Please design the carrier of a plug-in network module: it slides in a server bay, holds the circuit board and closes the bay's front. Datum: outer face of the front (y = 0, rearward positive), centreline, underside.

- Bay guides: section 33.75 wide, 9.5 high, nothing below the underside.
- Front: within 38 x 27 mm.
- RJ45 jack, 15.9 x 9.4, comes through the front from behind, centred at x 0, z 7.35.
- Captive screw at x 10, z 20.4: collar 4.2, flared 0.4 at 45° on the inner face.
- Four board standoffs, shank 3.0, flared likewise underneath: (-12.8, 7.6), (12.8, 6.6), (-12.8, 105), (12.8, 100.8).
- The board's connector tongue must be free from y = 107.9.

The user pulls the module out by the screw with 31 N against a socket at the back; no lasting bend. Cooling air at 40 °C needs 100 mm² of openings in the front, besides the jack's. Mass 42 g at most. We make 10,000 a year, on one press tool.

One tool and one load path from screw to board suggest a single sheet part: a channel with its front bent up from the floor.

The pull bends the front about its lower edge. Beside the jack's window and the vents only 4.37 mm of metal is left on each side, 11.2 mm below the screw. With the off-centre share, stress there is about 680 MPa in 0.8 mm sheet. Annealed stainless would stay bent, and 1.2 mm sheet would weigh about 55 g. I choose half-hard 304 strip, yield 760 MPa, a thin margin to be tested; the part weighs 37 g.

A progressive die makes it. Hard strip sets a least bend and web, so the inner radius is 0.8 mm and the webs between vents are 0.96 mm. The 20 hexagons open 103 mm². Two more would fit the pattern at the window's upper corners, but would leave only 0.80 mm there, so I omit them. The front is 35 mm wide, which leaves 0.98 mm between the outermost vents and its sides; 34.8 mm would leave only 0.88 mm. The front corners are relieved, so the walls and the front bend separately. The window is 16.5 x 9.9 mm, with 0.25 to 0.3 mm round the jack. Countersinks let both kinds of flare finish flush. The floor stops at 107.8 mm.

The part in CadQuery (millimetres):

```python
"""Tray."""

from math import cos, radians
import cadquery as cq

FROM_FRONT = (True, False, False)
SHEET, CORNER_R = 0.8, 0.6
BEND_R, WEB = SHEET, 1.2 * SHEET  # the least that stainless strip takes
BEND_OUT = BEND_R + SHEET
TRAY_W, WALL_H, WALL_FRONT, WALL_END = 33.75, 9.5, 1, 105.5
FLOOR_W = TRAY_W - 2 * BEND_OUT
FLOOR_END = 107.8
FACE_W, FACE_H, FACE_R = 35, 23.6, 0.8
WINDOW_W, WINDOW_H = 16.5, 9.9
WINDOW_Z = BEND_OUT + SHEET + WINDOW_H / 2
VENT_PITCH, VENT_Z = 3.4, 9.9
VENT_AF = VENT_PITCH - WEB
VENT_ROWS = [(-4.5, -3.5, 3.5, 4.5), (-4, 4), [n - 4.5 for n in range(10)], (-4, -3, -2, 0)]  # in pitches
VENT_RISE = VENT_PITCH * cos(radians(30))
VENTS = [(n * VENT_PITCH, VENT_Z + k * VENT_RISE) for k, row in enumerate(VENT_ROWS) for n in row]
PEEP_D, PEEP_X, PEEP_Z = 2, 3.2, 19
THUMB_X, THUMB_Z = 10, 20.4
MOUNT_X = 12.8
MOUNTS = [(-MOUNT_X, 7.6), (MOUNT_X, 6.6), (-MOUNT_X, 105), (MOUNT_X, 100.8)]
STANDOFF_SHANK = 3
COLLAR_D = 4.2
FLARE = 0.4

# channel
inside = (
    cq.Workplane("XY", origin=(0, WALL_FRONT, SHEET))
    .box(TRAY_W - 2 * SHEET, WALL_END - WALL_FRONT, WALL_H, centered=FROM_FRONT)
    .edges("|Y and <Z")
    .fillet(BEND_R)
)
channel = (
    cq.Workplane("XY", origin=(0, WALL_FRONT, 0))
    .box(TRAY_W, WALL_END - WALL_FRONT, WALL_H, centered=FROM_FRONT)
    .edges("|Y and <Z")
    .fillet(BEND_OUT)
    .cut(inside)
    .edges("|X and >Z")
    .fillet(FACE_R)
)
tongue = (
    cq.Workplane("XY", origin=(0, WALL_END, 0))
    .box(FLOOR_W, FLOOR_END - WALL_END, SHEET, centered=FROM_FRONT)
    .edges("|Z and >Y")
    .fillet(FACE_R)
)

# corner reliefs and front bend
relief = cq.Workplane("XY").box(TRAY_W, BEND_OUT, BEND_OUT, centered=FROM_FRONT)
bend = (
    cq.Workplane("YZ", origin=(0, BEND_OUT, BEND_OUT))
    .circle(BEND_OUT)
    .circle(BEND_R)
    .extrude(FLOOR_W / 2, both=True)
    .intersect(relief)
)

# faceplate with port window, vents and the captive screw's hole
window = (
    cq.Workplane("XY", origin=(0, 0, WINDOW_Z))
    .box(WINDOW_W, SHEET, WINDOW_H, centered=(True, False, True))
    .edges("|Y")
    .fillet(CORNER_R)
)
vents = (
    cq.Workplane("ZX")
    .pushPoints([(z, x) for x, z in VENTS])
    .polygon(6, VENT_AF / cos(radians(30)))
    .extrude(SHEET)
)
peepholes = (
    cq.Workplane("ZX")
    .pushPoints([(PEEP_Z, -PEEP_X), (PEEP_Z, PEEP_X)])
    .circle(PEEP_D / 2)
    .extrude(SHEET)
)
faceplate = (
    cq.Workplane("XY", origin=(0, 0, BEND_OUT))
    .box(FACE_W, SHEET, FACE_H - BEND_OUT, centered=FROM_FRONT)
    .edges("|Y")
    .fillet(FACE_R)
    .cut(window)
    .cut(vents)
    .cut(peepholes)
)

tray = channel.union(tongue).cut(relief).union(bend).union(faceplate)
tray = (
    tray.copyWorkplane(cq.Workplane("ZX", origin=(THUMB_X, SHEET, THUMB_Z)))
    .pushPoints([(0, 0)])
    .cskHole(COLLAR_D, COLLAR_D + 2 * FLARE, 90, depth=SHEET)
)
tray = (
    tray.copyWorkplane(cq.Workplane("YX"))
    .pushPoints([(y, x) for x, y in MOUNTS])
    .cskHole(STANDOFF_SHANK, STANDOFF_SHANK + 2 * FLARE, 90, depth=SHEET)
)

result = tray
```
